- The part holds a drone's flight controller away from the vibration of the airframe.
- It rides on four silicone balls at (±50, ±50) mm from its centre. Each ball has a neck for a 6 mm hole in 1.5 mm sheet.
- The controller is a 60 mm square board above it, on 6 mm round spacers with M3 threads at (±25, ±25) mm, screwed from below.
- Leads rise past the part to the board, 42 to 44 mm ahead of and behind the centre, within 12 mm of the centreline.
- Radio boxes stand at both sides, their nearest faces 68 mm from the centre.
- Load: a board of well under 0.1 kg, at up to 2.5 g.
- Dry space under a canopy, up to 40 °C outside.
- 60 needed yearly.

Almost no load acts here, so the interfaces shape the plate. The balls' necks set the thickness at 1.5 mm. I use 7075 sheet, laser-cut, tumbled to take off the edges that could cut rubber, and anodised.

The blank is 116 mm square, which puts 8 mm of metal outside each ball's centre and stays 10 mm clear of the radios. A round scallop in each side comes in to 36 mm from the centre. The leads at 42 mm can then rise straight to the board without touching a plate that moves on its dampers. All four sides are alike, so the plate fits any way round.

A 50 mm hole in the middle takes out weight and leaves an 11 mm band at the narrowest place. Four 3.4 mm holes take the spacer screws, and four 6 mm holes the balls. Corners are rounded to 4 mm.

The part in build123d (millimetres):

```python
"""Damper plate."""

from build123d import *

CLEAR = {3: 3.4, 4: 4.5, 5: 5.5}
SHEET_T = 1.5
DAMPER_AT = 50
DAMPER_HOLE = 6
DAMPER_PLATE_W, DAMPER_SCALLOP = 116, 22
PILOT_SCREW = 25
CORNERS = [(-1, -1), (1, -1), (1, 1), (-1, 1)]
DAMPERS = [(x * DAMPER_AT, y * DAMPER_AT) for x, y in CORNERS]
PILOT_SCREWS = [(x * PILOT_SCREW, y * PILOT_SCREW) for x, y in CORNERS]

with BuildPart() as plate:
    with BuildSketch() as face:
        Rectangle(DAMPER_PLATE_W, DAMPER_PLATE_W)
        with PolarLocations(DAMPER_PLATE_W / 2 + 30, 4):
            Circle(30 + DAMPER_SCALLOP, mode=Mode.SUBTRACT)
        fillet(face.vertices(), 4)
        Circle(PILOT_SCREW, mode=Mode.SUBTRACT)
        with Locations(*DAMPERS):
            Circle(DAMPER_HOLE / 2, mode=Mode.SUBTRACT)
        with Locations(*PILOT_SCREWS):
            Circle(CLEAR[3] / 2, mode=Mode.SUBTRACT)
    extrude(amount=SHEET_T)

result = plate.part
```
